This plate joins a wheel's gear motor to the face of its bearing block, in a 20 kg outdoor robot. Measure from the gearhead's front face and axis. The gearhead is 42 mm across, with a pilot 25 in diameter and 2.5 high, four M4 threads 8 deep at 45 degrees on a 32 circle, and an 8 mm shaft. A coupling 20 across starts 6.5 from the face. The block's flat face is 88 wide and 44 high about the axis, and stands on a floor 22 below it. It has M4 threads 12 deep on a 56 x 26 rectangle, and two 4 mm dowels standing 6 proud, 36 to each side and 8 above the axis. Peak torque is 5 N m either way, and the coupling forgives 0.4 mm of offset. We need 100 a year.

The plate must hold two axes in line and pass 5 N m. I mill it from 6061-T6 flat bar, 84 x 42 x 6. That height clears the floor by 1 mm, and the thickness leaves 0.5 before the coupling.

Pilot seat, dowel holes and screw holes are cut from the motor's side in one set-up, so their positions don't depend on turning the piece over. The seat is 25.1 across and 3 deep, 0.5 deeper than the pilot, so the gearhead bears on its face. A 12 mm bore passes the shaft.

The four motor screws are countersunk in the far side, because the block closes against it. The block's screws go in from the motor's side; their heads lie outside the 42 mm gearhead, where a key reaches them. The dowels slide in 4.03 holes and can take the torque alone: 5,000 / (2 x 36) = 69 N each. Anodising protects it outdoors.

The part in build123d (millimetres):

```python
"""Motor plate."""

import math
from build123d import *

ROOF_Z = 323
MOTOR_PILOT = 25
MOTOR_PCD = 32
PLATE_T = 6
PLATE_SIZE = (84, 42)
PLATE_SCREWS = (56, 26)
PLATE_DOWEL_AT = [(36, 8)]
DOWEL_SLIP = 4.03
CLEAR = {3: 3.4, 4: 4.5, 5: 5.5, 8: 9}
ON = (Align.CENTER, Align.CENTER, Align.MIN)
UP = (0, 0, 1)


def sin(degrees):
    return math.sin(math.radians(degrees))


def cos(degrees):
    return math.cos(math.radians(degrees))


def both(points):
    """Each point and its twin on the other side."""
    return [(side * x, *rest) for x, *rest in points for side in (1, -1)]


def grid(dx, dy, x=0, y=0):
    return [(x + u * dx / 2, y + v * dy / 2) for v in (-1, 1) for u in (1, -1)]


def aimed(point, way):
    return Plane(point, z_dir=way).location


def on(points, z, way=UP):
    return [aimed((x, y, z), way) for x, y in points]


def drills(*sets):
    """Upright rods that cut holes right through: each set is its places and a diameter."""
    return [Solid.make_cylinder(d / 2, ROOF_Z + 10, Plane((x, y, -1))) for places, d in sets for x, y in places]


PLATE_SCREW_AT = grid(*PLATE_SCREWS)
MOTOR_SCREW_AT = [(MOTOR_PCD / 2 * cos(turn), MOTOR_PCD / 2 * sin(turn)) for turn in range(45, 360, 90)]
PILOT_D = MOTOR_PILOT + 0.1
PILOT_DEEP = 3
PLATE_R = 4
PLATE_BORE = 12
SINK_D = 9

with BuildPart() as plate:
    with BuildSketch():
        RectangleRounded(*PLATE_SIZE, PLATE_R)
    extrude(amount=PLATE_T)
    Cylinder(PILOT_D / 2, PILOT_DEEP, align=ON, mode=Mode.SUBTRACT)
    with Locations(*on(MOTOR_SCREW_AT, PLATE_T)):
        CounterSinkHole(CLEAR[4] / 2, SINK_D / 2, counter_sink_angle=90)
    add(drills(([(0, 0)], PLATE_BORE), (PLATE_SCREW_AT, CLEAR[4]), (both(PLATE_DOWEL_AT), DOWEL_SLIP)), mode=Mode.SUBTRACT)

result = plate.part
```
